This part is the backbone of a small valve actuator, with a planetary gear and motor behind it and a valve on a tube ahead. Measured back from its front face, it holds two ball bearings, 19 mm across and 5 wide, from 2.5 to 12.5 mm, clears a 30 mm disc turning from 16 mm on, and centres a ring gear's 38.95 mm spigot from 18.5 to 19.7 mm; four M3 x 25 screws on a 31 mm square reach 4 mm into the motor, whose face lies at 27 mm. Its front takes a ring with a 17.15 mm pilot and two 6-32 screws at 12.7 mm radius, 120 degrees either side of straight down, and a bracket's two 8-32 screws, 25.4 mm apart, 22.9 mm below the axis, with 6.35 mm of thread; it fits a cover mouth of 52.3 x 45.9 mm, centred 1.85 mm below the axis, and carries 1.92 Nm, 2,000 a year.

At 2,000 a year a die casting in A380 gives plate, barrel, hub and screw bosses in one shot, and the fits, end faces and screw holes are then machined. The front plate is 52 x 45.6 x 4 mm, which leaves 0.15 mm a side in the cover's mouth.

The bearing seat, the 17.2 mm lip ahead of it and the 39 mm recess for the ring gear can all be bored from the rear in one setting, so gear, bearings and front ring share an axis. The lip stops the bearings in front. A 19.6 mm groove takes a snap ring behind them.

The motor screws set their own counterbores: 27 + 4 - 25 = 6 mm deep. Pads thicken the plate to 8.5 mm at the 8-32 threads.

Pockets around the hub keep the walls near 3 mm. One rib and two webs tie hub to barrel, and the webs hold the 6-32 threads. The barrel has 1.5 degrees of draft, the pockets 2.5.

CAD program (build123d, mm):

```python
"""Gearbox casting, with its front face at z = 0, Z toward the valve and X toward the underside."""

from math import cos, radians, sin, tan
from build123d import *

UN_6_32 = (3.51, 0.794, 2.75)
UN_8_32 = (4.17, 0.794, 3.4)
BREAK = 0.3
COVER_H = 55.9
UNDERSIDE = 29.8  # below the axis
COVER_MID = UNDERSIDE - COVER_H / 2
CLEAR_M3 = 3.4
MOUNT_DROP, MOUNT_HOLES = 22.9, 25.4
MOUNT_POINTS = [(MOUNT_DROP, side * MOUNT_HOLES / 2) for side in (1, -1)]
RING_X, RING_L, SPIGOT_L, SPIGOT_D = -24.2, 5.7, 1.2, 39
MOTOR_X = -27
MOTOR_HOLES = 31
MOTOR_SCREW_L, MOTOR_SCREW_GRIP, MOTOR_CBORE_D = 25, 4, 6
MOTOR_SCREW_X = MOTOR_X - MOTOR_SCREW_GRIP + MOTOR_SCREW_L
MOTOR_POINTS = [(a * MOTOR_HOLES / 2, b * MOTOR_HOLES / 2) for a, b in ((1, 1), (-1, 1), (-1, -1), (1, -1))]
PLATE_W, PLATE_H, PLATE_T, PLATE_R = 45.6, 52, 4, 1.5
CASTING_L = -(RING_X + RING_L - SPIGOT_L)
BARREL_D, BARREL_FOOT, CAVITY_D, POCKET_D, HUB_D, HUB_L = 42.6, 0.4, 37.4, 35.8, 25.4, 15.5
BOSS_D, MOUNT_BOSS_D, MOUNT_BOSS_L, RIB_W, WEB_W = 7.4, 7.6, 8.5, 3, 6.4
OUTER_DRAFT, INNER_DRAFT, CAST_FILLET = 1.5, 2.5, 0.8
RECESS_DEPTH, LIP_D, LIP_L = 1.3, 17.2, 2.5
BEARING_D = 19
BEARING_L = 5
BEARINGS_X = -(LIP_L + 2 * BEARING_L)  # side by side, ring against ring
SNAP_GROOVE_W = 1.3
SNAP_GROOVE_D = 19.6
RING_TAP_DEPTH, RING_DRILL_DEPTH = 7.4, 8.8
RING_SCREW_R = 12.7
RING_SCREW_ANGLES = (120, 240)
RING_SCREW_POINTS = [(RING_SCREW_R * cos(radians(a)), RING_SCREW_R * sin(radians(a))) for a in RING_SCREW_ANGLES]


def half_section(outside, inside=()):
    """The section of a turned piece; both outlines run toward +Z."""
    inside = list(inside) or [(0, outside[0][1]), (0, outside[-1][1])]
    with BuildSketch(Plane.XZ) as section:
        with BuildLine():
            Polyline([(d / 2, z) for d, z in [*outside, *inside[::-1]]], close=True)
        make_face()
    return section.sketch


def point_length(d, angle=118):
    return d / 2 / tan(radians(angle / 2))


def stepped_hole(*steps):
    """What a hole takes away below z = 0: (diameter, depth) from the mouth down."""
    outline = [(d, -depth) for d, depth in steps[::-1]]
    with BuildPart() as hole:
        revolve(half_section(outline, [(0, outline[0][1]), (0, 0)] if outline[0][0] else [(0, 0)]), Axis.Z)
    return hole.part


def tapped_hole(thread, tap_depth, drill_depth):
    d, _, core = thread
    return stepped_hole((d + 0.4, 0), (d, 0.2), (d, tap_depth), (core, tap_depth), (core, drill_depth), (0, drill_depth + point_length(core, 140)))


def barrel_outline(z, foot):
    """The barrel with its four screw bosses; its foot is a little wider, and has pads for the mounting screws."""
    with BuildSketch(Plane.XY.offset(z)) as outline:
        Circle(BARREL_D / 2 + foot)
        with Locations(*MOTOR_POINTS):
            Circle(BOSS_D / 2 + foot)
        if foot:
            with Locations(*[(x - MOUNT_BOSS_D / 2, y) for x, y in MOUNT_POINTS]):
                SlotCenterToCenter(MOUNT_BOSS_D, MOUNT_BOSS_D)
        fillet([v for v in outline.vertices() if abs(v.Y) > 1 and v.X < MOUNT_DROP - 1], 2 * CAST_FILLET - foot)
    return outline.sketch


def drafted(outline, depth, angle):
    """A cast feature that runs rearward from its outline, and narrows by the angle."""
    with BuildPart() as feature:
        extrude(outline, depth, dir=(0, 0, -1))
        draft(feature.faces().filter_by(Plane.XY, reverse=True), Plane(outline.center(), z_dir=(0, 0, -1)), angle)
    return feature.part


def casting_body(stock=0):
    """Front plate, barrel, bearing hub, bosses and webs, with so much stock on both end faces."""
    end = CASTING_L + stock
    with BuildPart() as pockets:
        with BuildSketch(Plane.XY.offset(-PLATE_T), mode=Mode.PRIVATE) as ring:
            Circle(POCKET_D / 2)
            Circle(HUB_D / 2, mode=Mode.SUBTRACT)
            for angle, width in ((0, RIB_W), *[(a, WEB_W) for a in RING_SCREW_ANGLES]):
                Rectangle(POCKET_D, width, rotation=angle, align=(Align.MIN, Align.CENTER), mode=Mode.SUBTRACT)
            fillet(ring.vertices(), 2 * CAST_FILLET)
        add([drafted(pocket, HUB_L - PLATE_T + 1, -INNER_DRAFT) for pocket in ring.sketch.faces()])
        fillet(pockets.edges().group_by(Axis.Z)[-1], CAST_FILLET)
    with BuildPart() as body:
        with BuildSketch(Plane.XY.offset(stock)):
            with Locations((COVER_MID, 0)):
                grown = stock * tan(radians(2 * OUTER_DRAFT))
                RectangleRounded(PLATE_H + 2 * grown, PLATE_W + 2 * grown, PLATE_R + grown)
        extrude(amount=PLATE_T + stock, dir=(0, 0, -1), taper=2 * OUTER_DRAFT)
        add(drafted(barrel_outline(-PLATE_T, BARREL_FOOT), MOUNT_BOSS_L - PLATE_T, 2 * OUTER_DRAFT))
        fillet(body.faces().filter_by(Plane.XY).sort_by(Axis.Z)[1].inner_wires()[0].edges(), CAST_FILLET)
        add(drafted(barrel_outline(-MOUNT_BOSS_L, 0), end - MOUNT_BOSS_L, OUTER_DRAFT))
        revolve(half_section([(CAVITY_D + 2 * (end - HUB_L) * tan(radians(2 * INNER_DRAFT)), -end), (CAVITY_D, -HUB_L)]), Axis.Z, mode=Mode.SUBTRACT)
        add(pockets.part, mode=Mode.SUBTRACT)
    return body.part


CASTING_BORE = [(BEARING_D + 2 * BREAK, -HUB_L), (BEARING_D, -HUB_L + BREAK), (BEARING_D, BEARINGS_X - SNAP_GROOVE_W), (SNAP_GROOVE_D, BEARINGS_X - SNAP_GROOVE_W),
                (SNAP_GROOVE_D, BEARINGS_X), (BEARING_D, BEARINGS_X), (BEARING_D, -LIP_L), (LIP_D, -LIP_L), (LIP_D, -BREAK), (LIP_D + 2 * BREAK, 0)]

with BuildPart() as casting:
    add(casting_body())
    revolve(half_section(CASTING_BORE), Axis.Z, mode=Mode.SUBTRACT)
    with Locations(Plane((0, 0, -CASTING_L), z_dir=(0, 0, -1))):
        add(stepped_hole((SPIGOT_D + 2 * BREAK, 0), (SPIGOT_D, BREAK), (SPIGOT_D, RECESS_DEPTH)), mode=Mode.SUBTRACT)
    with Locations(*MOTOR_POINTS):
        CounterBoreHole(CLEAR_M3 / 2, MOTOR_CBORE_D / 2, -MOTOR_SCREW_X)
    with Locations(*RING_SCREW_POINTS):
        add(tapped_hole(UN_6_32, RING_TAP_DEPTH, RING_DRILL_DEPTH), mode=Mode.SUBTRACT)
    with Locations(*MOUNT_POINTS):  # 8-32 panel mounting holes
        add(stepped_hole((UN_8_32[0] + 0.4, 0), (UN_8_32[0], 0.2), (UN_8_32[0], MOUNT_BOSS_L)), mode=Mode.SUBTRACT)

result = casting.part
```
